- Carries one propeller and its gear on a toy quadcopter, at up to 12,500 rpm.
- Upright in two flanged bronze bushes of 1.55 mm bore. From the lower flange's underside to the upper flange's top is 9.9. It goes in from below.
- End float wanted: 0.3, set without measuring.
- Gear hub: 2.6 high, moulded plastic, 1.12 bore, pressed on from above right over the upper bush. It transmits 2 mN·m.
- Propeller hub: on top of the gear, made for a 1.0 mm plain shaft that ends 7.2 above its foot.
- Lift is 0.23 N. Fitting a propeller pushes down with up to 60 N.
- Crash: 10 N sideways, 7 mm above the gear.
- Below the lower bush there's 1.2 mm of room for anything wider than the bore.
- 400,000 a year.

The crash sets the material. At the 1.0 mm section, 10 N × 7 mm makes 70 / 0.098 = 713 MPa, which would bend annealed steel. So I use 420 stainless hardened to 48 HRC.

The pin has three steps, each smaller than the last, so it passes both bushes from below. A head of 2.6 x 0.6 mm takes the lift on the lower bush. The 1.5 mm journal is 10.2 mm long, which is 0.3 more than the bushes span. The gear, pressed down to the journal's shoulder, therefore sets the end float by itself.

The gear's seat is knurled to 1.2 mm, so it bites into the plastic bore yet slides freely through a 1.55 mm bush. Above it the tip is plain 1.0 mm with a chamfer for the propeller.

Heading from wire forms the head and steps with hardly any waste. Only the journal and the tip are ground after hardening.

The part in CadQuery (millimetres):

```python
"""Rotor shaft. A headed pin in three steps: journal, knurled seat for the gear, plain tip for the propeller. The knurl passes the bushes freely; the head carries the thrust."""

import cadquery as cq

CUP_FOOT = 13
POST_TOP = 22.3
GEAR_HUB = 2.6
JOURNAL_D, KNURL_D, SHAFT_D, SHAFT_L, HEAD_D, HEAD_H = 1.5, 1.2, 1.0, 20, 2.6, 0.6
FLANGE_H = 0.3
END_FLOAT = 0.3
SHAFT_Z = CUP_FOOT - FLANGE_H - END_FLOAT
GEAR_Z = POST_TOP + FLANGE_H
JOURNAL_L = GEAR_Z - SHAFT_Z
SHAFT_PROFILE = [(0, -HEAD_H), (HEAD_D / 2 - 0.2, -HEAD_H), (HEAD_D / 2, -HEAD_H + 0.2), (HEAD_D / 2, 0), (JOURNAL_D / 2, 0), (JOURNAL_D / 2, JOURNAL_L),
                 (KNURL_D / 2, JOURNAL_L), (KNURL_D / 2, JOURNAL_L + GEAR_HUB - 0.3), (SHAFT_D / 2, JOURNAL_L + GEAR_HUB),
                 (SHAFT_D / 2, SHAFT_L - 0.3), (SHAFT_D / 2 - 0.15, SHAFT_L), (0, SHAFT_L)]

result = cq.Workplane("XZ").polyline(SHAFT_PROFILE).close().revolve(360, (0, 0, 0), (0, 1, 0))
```
